When a bale trailer's mast is winched home, it has to be pinned to the frame for travel. A pair of these parts, one on each side of the mast, takes the pin.
- The mast is a 50 mm square tube, and each part is welded to one of its sides.
- The frame's strut, 40 mm square, arrives between the pair. Its near face stops about 5 mm in front of the mast.
- The pin is 12 mm thick and passes crosswise beyond the strut, its axis 53 mm ahead of the mast's front face.
- The strut may arrive a few millimetres off centre and must be guided in.
- Each part is pulled forward by the pin with 1.9 kN on a 15° climb; bumps may double that.
- The user works the pin by hand, in gloves and mud.
- Output: 1,000 a year.

The pull is small for steel, so stiffness and welding decide the thickness. I use 5 mm S235 plate, 40 mm wide. Beside the pin hole 27 × 5 mm remains, and even the doubled load of 3.8 kN makes only 28 MPa there.

The plate overlaps the mast by 35 mm for its welds. The hole is 13 mm, which gives the pin 1 mm of play so that it goes in by hand.

Flat plates would leave the strut only 5 mm on each side to find its way in. So the plate runs on past the hole and its end flares outward by 25°, which opens the mouth of the pair to about 67 mm. The bend starts 108 mm from the plate's rear end, 14 mm clear of the hole's edge, so bending does not pull the hole out of round. The tip's corners are rounded to 8 mm.

The blank is laser-cut and bent once on a press brake.

CAD program (OpenSCAD, mm):

```openscad
/*
Lock plate. Its flared end leads the strut in.

x runs forward from the plate's rear end, which lies 35 mm behind the mast's front face.
The face on z = 0 lies against the mast's side.
*/

$fn = 96;
eps = 0.01;

BOX_50_W = 50;
BOX_40_W = 40;
LEG_BOX_H = 40;
THIN_PLATE = 5;
PIVOT_Z = 60;
RAIL_TOP = 610;
POST_X = 563;
STRUT_ANGLE = 48.5;
HALF = BOX_40_W / 2;
REAR_MITRE = STRUT_ANGLE / 2;
RAIL_REAR_X = POST_X - HALF - HALF * tan(REAR_MITRE);
FRAME_FRONT = 32;
FRAME_MIDDLE = FRAME_FRONT + LEG_BOX_H / 2;
MAST_FRONT = FRAME_MIDDLE - BOX_50_W / 2;
MAST_BACK = FRAME_MIDDLE + BOX_50_W / 2;
CORNER_X = RAIL_REAR_X - HALF * tan(REAR_MITRE);
CORNER_Y = RAIL_TOP - PIVOT_Z;
LEAN = atan2(CORNER_X, CORNER_Y) + asin(MAST_FRONT / norm([CORNER_X, CORNER_Y]));
LOCK_Z = 697;
LOCK_W = 40;
LOCK_START = 15;
LOCK_HOLE = 13;
LOCK_PLAY = 2;
LOCK_FLAT = 108;
LOCK_FLARE = 25;
LOCK_TIP = 18;
LOCK_BEND_R = 6;
LOCK_CORNER = 8;
PIN_D = 12;
STRUT_SLANT = 90 - STRUT_ANGLE - LEAN;  // of the strut against the raised mast
RAISED_CORNER_Y = CORNER_X * sin(LEAN) + CORNER_Y * cos(LEAN);
LOCK_PIN_X = (LOCK_Z - RAISED_CORNER_Y) * tan(STRUT_SLANT) - MAST_FRONT
    + (BOX_40_W + LOCK_PLAY + PIN_D / 2) / cos(STRUT_SLANT);
LOCK_HOLE_X = MAST_BACK - LOCK_START + LOCK_PIN_X;

// Point on the bend, in the side profile.
function bend_point(r, angle) =
    [LOCK_FLAT + r * sin(angle), THIN_PLATE + LOCK_BEND_R - r * cos(angle)];

OUTER_R = LOCK_BEND_R + THIN_PLATE;
BEND_STEPS = 12;

module plate() {
    along = [cos(LOCK_FLARE), sin(LOCK_FLARE)];
    across = [-sin(LOCK_FLARE), cos(LOCK_FLARE)];
    tip = bend_point(OUTER_R, LOCK_FLARE) + LOCK_TIP * along;

    rotate([90, 0, 0])
        linear_extrude(LOCK_W, center = true)
            polygon(concat(
                [[0, 0]],
                [for (i = [0:BEND_STEPS]) bend_point(OUTER_R, LOCK_FLARE * i / BEND_STEPS)],
                [tip, tip + THIN_PLATE * across],
                [for (i = [0:BEND_STEPS]) bend_point(LOCK_BEND_R, LOCK_FLARE * (1 - i / BEND_STEPS))],
                [[0, THIN_PLATE]]
            ));
}

// rounded corners of the flared tip
module tip_corners() {
    bend_end = bend_point(OUTER_R, LOCK_FLARE);

    translate([bend_end[0], 0, bend_end[1]])
        rotate([0, -LOCK_FLARE, 0])
            for (side = [0, 1])
                mirror([0, side, 0])
                    translate([LOCK_TIP - LOCK_CORNER, LOCK_W / 2 - LOCK_CORNER, -eps])
                        linear_extrude(THIN_PLATE + 2 * eps)
                            difference() {
                                square(LOCK_CORNER + eps);
                                circle(LOCK_CORNER);
                            }
}

module pin_hole() {
    translate([LOCK_HOLE_X, 0, -eps])
        cylinder(d = LOCK_HOLE, h = THIN_PLATE + 2 * eps);
}

difference() {
    plate();
    tip_corners();
    pin_hole();
}
```
